Four upright tubes hold a drone's drop load. Two frames, facing each other, clasp them into one rack; each frame holds two tubes. Datum: the rack's centre at the tubes' lower ends, x toward this frame's end of the rack.

- Tubes: 164 mm outside, 495 mm high, axes at x 150, y ±82. An M4 screw holds each one on its outer side, at heights 66 and 341.
- Two shelves, 328 mm wide, join the frames: M5 screws into their edges at x 36 and 52, heights 154 and 276.
- At one end of the rack, two hangers 36 mm deep bolt on with M6 screws at y ±100, heights 395 and 419. They carry up to 2 kN in a hard landing.
- Each loaded tube holds 4.5 kg.
- Rain and powder; 200 frames a year.

One sheet bent to a U gives both side plates and the end that joins them, so there are only two bends and no corner joints. It is 2.5 mm 5052, which takes the 4 mm inside radius without cracking. The inner faces are 328 mm apart and lie against the tubes and the shelf edges.

The side plates are cut to a braced outline: a 50 mm upright behind each tube's screws, with sloping arms to the shelf screws and to the end. Three windows a side remove the rest.

The end has two 48 mm strips, low and high. A 14 mm upright joins them and keeps them in line on the brake. The upper strip carries the hanger holes; 2 kN over four M6 screws presses each hole with 500 / (6 × 2.5) = 33 MPa. Both frames have these holes, so one part serves either end.

CAD program (CadQuery, mm):

```python
"""Rack frame. One sheet bent to a U: two braced side plates and the two end strips between them."""

import cadquery as cq

SIDES = (-1, 1)  # right, left
CLEAR = {3: 3.4, 4: 4.5, 5: 5.5, 6: 6.6, 8: 9, 10: 11}  # clearance holes
MAGAZINE_BORE = 160
MAGAZINE_WALL = 2
MAGAZINE_H = 495
MAGAZINE_X = 150
MAGAZINE_Y = MAGAZINE_BORE / 2 + MAGAZINE_WALL
MAGAZINE_SCREWS = (66, 341)
CAGE_T, CAGE_X, CAGE_R, CAGE_WINDOW_R = 2.5, 249, 4, 4
CAGE_Y = 2 * MAGAZINE_Y + CAGE_T
STRIPS, CAGE_UPRIGHT = ((52, 100), (383, 431)), 14
CAGE_SIDE = [(42, 52), (CAGE_X, 52), (CAGE_X, 100), (238, 100), (176, 178), (176, 338), (238, 383), (CAGE_X, 383), (CAGE_X, 431), (238, 431), (48, 290), (12, 290)]
CAGE_WINDOWS = [[(68, 76), (126, 76), (126, 152), (60, 152)], [(176, 76), (226, 76), (176, 142)], [(58, 196), (126, 196), (126, 303), (58, 254)]]
SHELF_T = 8
SHELF_Z = (150, 272)
SHELF_SCREWS = (-52, -36, 36, 52)
HANGER_Y = 100
HANGER_STRIP = (395, 419)


def cage_side_holes():
    return [(MAGAZINE_X, z, CLEAR[4]) for z in MAGAZINE_SCREWS] + [(x, z + SHELF_T / 2, CLEAR[5]) for x in SHELF_SCREWS[2:] for z in SHELF_Z]


def cage_end_holes():
    return [(side * HANGER_Y, z, CLEAR[6]) for side in SIDES for z in HANGER_STRIP]


def rounded_block(inset):
    return (
        cq.Workplane("XY")
        .rect(2 * (CAGE_X - inset), 2 * (CAGE_Y - inset))
        .extrude(MAGAZINE_H)
        .edges("|Z")
        .fillet(CAGE_R + CAGE_T - inset)
    )


side = (
    cq.Workplane("XZ")
    .polyline([(x + (x == CAGE_X), z) for x, z in CAGE_SIDE])
    .close()
    .extrude(CAGE_Y + 1, both=True)
)
frame = rounded_block(0).cut(rounded_block(CAGE_T)).intersect(side)

upright = cq.Workplane("XY", origin=(CAGE_X - CAGE_T / 2, 0, STRIPS[0][1])).box(
    CAGE_T, CAGE_UPRIGHT, STRIPS[1][0] - STRIPS[0][1], centered=(True, True, False)
)
frame = frame.union(upright)  # keeps the strips in line on the brake

for window in CAGE_WINDOWS:
    sketch = cq.Sketch().polygon(window + window[:1]).vertices().fillet(CAGE_WINDOW_R)
    frame = frame.cut(cq.Workplane("XZ").placeSketch(sketch).extrude(CAGE_Y + 1, both=True))

for x, z, d in cage_side_holes():
    frame = frame.cut(cq.Workplane("XZ").center(x, z).circle(d / 2).extrude(CAGE_Y + 1, both=True))

for y, z, d in cage_end_holes():
    frame = frame.cut(cq.Workplane("YZ", origin=(CAGE_X, y, z)).circle(d / 2).extrude(-CAGE_T))

result = frame
```
